Inside a robot finger's first segment, one link bends the middle joint and also steers the fingertip. The datum is its root pin; z runs to the main pin, y toward the palm.

- Root: 2 mm pin through a rocker 7.2 mm wide with an eye of 2.2 mm radius.
- Main pin: 2 mm, at z = 39.6, between cheeks 6.5 mm apart that turn through 90 degrees.
- Tip link: 2.5 mm thick, on a 2 mm pin at y = -3.75, z = 40.7. When the straight finger presses with its tip, it pulls toward the fingertip with 170 N at the peak, on a line 3.6 mm from the main pin's axis.
- Two coil springs, 4 mm outside, lie at x = ±3.15, y = 1.6, from z = 8 to 29.7. They push the link toward the fingertip with up to 7.8 N each.
- The chamber round the springs is 10.7 mm wide.
- Tension between root and main pin: 590 N at the peak.

The main pin turns in the link for a million grips. The root pin and the tip link's pin are locked in it with retaining compound. Needed: 800 a year.

The springs leave 2.3 mm between them, so the link must be thin there and wide at both ends. That rules out a flat cut part; it is milled from 7075 and hard anodised, with bores reamed to 2.06 for the coating.

At the root a yoke 10.5 mm wide straddles the rocker with a 7.4 mm gap. The stem is 2 mm wide and 3 high, centred on the line between the pins, so the pull along that line doesn't bend it: 590 N on 6 mm² is 98 MPa. The tip link does bend it: 170 N x 3.6 mm is 612 N mm at the main pin, and 525 N mm where the stem ends, at z = 34. On a section modulus of 2 x 3² / 6 = 3 mm³ that adds 175 MPa. The sum, 273 MPa, stays well below the yield of 7075-T6, about 500 MPa. The yoke's two eyes together have the same section.

The far end is a fork 6.2 mm wide, to run between the 6.5 mm cheeks. Its 2.6 mm slot takes the tip link. Two wings, 1 mm thick and 9.5 mm across, stand out from the stem at z = 29.7 as seats for the springs, and clear the chamber by 0.6 mm a side.

CAD program (build123d, mm):

```python
"""Finger link. From the rocker's pin along z: the yoke, the stem with a wing for each spring, and the fork that works the middle core and carries the tip link."""

import math
from build123d import *

PIN_COATED = 2.06
BLOCK_WINDOW = 7.4
ROCKER_OUT = (-5.5, 4.6)
FIRST_L = 40.5
LINK_PIN = (3.9, 2.6)
TIP_ANCHOR = (0.5, 4.5)
YOKE_W, YOKE_BRIDGE, STEM_W, STEM_H, LINK_FORK_W, LINK_SLOT, EYE_R = 10.5, (4.4, 5.8), 2, 3, 6.2, 2.6, 2
YOKE_NECK = (YOKE_BRIDGE[1] + 1.3, 2.1)  # where the yoke runs into the stem: along the link, radius
SPRING_FITTED = 21.7
SPRING_RISE = 1.6
SPRING_FOOT = 8
WING_W, WING_T, WING_HALF = 9.5, 1, 1.7
TIP_LINK_EYE = 1.9
FINGER_LINK_L = math.dist(ROCKER_OUT, (LINK_PIN[0], FIRST_L + LINK_PIN[1]))
FINGER_LINK_LEAN = math.degrees(math.asin((LINK_PIN[0] - ROCKER_OUT[0]) / FINGER_LINK_L))
X = Vector(1, 0, 0)
Y = Vector(0, 1, 0)
ADD, CUT, TRIM = Mode.ADD, Mode.SUBTRACT, Mode.INTERSECT


def belt(*wheels):
    """The outline that runs anticlockwise round circles (u, v, radius); a negative radius is a hollow."""
    runs = []
    for (u0, v0, r0), (u1, v1, r1) in zip(wheels, wheels[1:] + wheels[:1]):
        turn = math.atan2(v1 - v0, u1 - u0) - math.acos((r0 - r1) / math.hypot(u1 - u0, v1 - v0))
        out = Vector(math.cos(turn), math.sin(turn))
        runs.append((Vector(u0, v0) + out * r0, Vector(u1, v1) + out * r1))
    edges = []
    for (a, b), (c, _) in zip(runs, runs[1:] + runs[:1]):
        edges.append(Edge.make_line(a, b))
        if (c - b).length > 1e-6:
            edges.append(Edge.make_tangent_arc(b, b - a, c))
    return Face(Wire(edges))


def outline(*corners):
    """A polygon through (u, v) or (u, v, corner radius)."""
    points, edges, ends = [Vector(*c[:2]) for c in corners], [], []
    for k, corner in enumerate(corners):
        here = points[k]
        back, on = (points[k - 1] - here).normalized(), (points[(k + 1) % len(points)] - here).normalized()
        short = (corner[2] if len(corner) > 2 else 0) / math.tan(math.radians(back.get_angle(on)) / 2)
        ends.append((here + back * short, here + on * short, -back))
    for (a, b, way), (c, _, _) in zip(ends, ends[1:] + ends[:1]):
        if (b - a).length > 1e-6:
            edges.append(Edge.make_tangent_arc(a, way, b))
        if (c - b).length > 1e-6:
            edges.append(Edge.make_line(b, c))
    return Face(Wire(edges))


def symmetric(*half):
    """An outline from the corners of its right half."""
    return outline(*half, *[(-c[0], *c[1:]) for c in reversed(half)])


def panel(u0, u1, v0, v1, r=0):
    return outline((u0, v0, r), (u1, v0, r), (u1, v1, r), (u0, v1, r))


def along_x(sketch, start, end, mode=ADD):
    """Extrudes a (y, z) sketch."""
    extrude(Plane.YZ.offset(start) * sketch, amount=end - start, dir=X, mode=mode)


def along_y(sketch, start, end, mode=ADD):
    """Extrudes an (x, z) sketch."""
    extrude(Plane.XZ.offset(-start) * sketch, amount=end - start, dir=Y, mode=mode)


def across(sketch, width, mode=ADD):
    """Extrudes a (y, z) sketch to both sides."""
    along_x(sketch, -width / 2, width / 2, mode)


def bore(at, way, *profile):
    """Cuts a hole whose wall runs through (radius, depth) corners."""
    sketch = outline((0, profile[0][1]), *profile, *([(0, profile[-1][1])] if profile[-1][0] else []))
    revolve(Plane(at, z_dir=way).location * Plane.XZ.location * sketch, Axis(at, way), mode=CUT)


def hole(at, way, d, depth, lead=0):
    bore(at, way, *([(d / 2 + lead, 0), (d / 2, lead)] if lead else [(d / 2, 0)]), (d / 2, depth))


def cross_hole(spot, d, width, lead=0):
    """A pin's hole along x at (y, z), with its lead-in on the right."""
    hole((width / 2, *spot), -X, d, width, lead)


def swung(spot, angle):
    """(y, z) turned about x as a finger bends, toward the palm."""
    c, s = math.cos(math.radians(angle)), math.sin(math.radians(angle))
    return spot[0] * c + spot[1] * s, spot[1] * c - spot[0] * s


LINK_ANCHOR = tuple(a + b for a, b in zip((0, FINGER_LINK_L), swung((TIP_ANCHOR[0] - LINK_PIN[0], TIP_ANCHOR[1] - LINK_PIN[1]), -FINGER_LINK_LEAN)))

length, low = FINGER_LINK_L, FINGER_LINK_L - 2.9
anchor, neck, seat = LINK_ANCHOR, STEM_H / 2 + 3, SPRING_FOOT + SPRING_FITTED
with BuildPart() as link:
    across(belt((0, 0, EYE_R), (neck, 9, -3), (neck, length - 6, -3), (0, length, EYE_R), (*anchor, TIP_LINK_EYE), (-neck, length - 5, -3), (-neck, 9, -3)), YOKE_W)
    along_y(symmetric((YOKE_W / 2, -2 * EYE_R), (YOKE_W / 2, YOKE_BRIDGE[1], 1.4), (STEM_W / 2, *YOKE_NECK), (STEM_W / 2, low - 0.5, 1.6), (LINK_FORK_W / 2, low + 0.3, 1.2), (LINK_FORK_W / 2, length + 6)), -8, 8, TRIM)
    along_y(panel(-BLOCK_WINDOW / 2, BLOCK_WINDOW / 2, -8, YOKE_BRIDGE[0], 1.1), -8, 8, CUT)
    along_y(panel(-LINK_SLOT / 2, LINK_SLOT / 2, length - 1.6, length + 8, 1.1), -8, 8, CUT)
    across(panel(SPRING_RISE - WING_HALF, SPRING_RISE + WING_HALF, seat, seat + WING_T), WING_W)
    for spot in ((0, 0), (0, length), anchor):
        cross_hole(spot, PIN_COATED, YOKE_W)

result = link.part
```
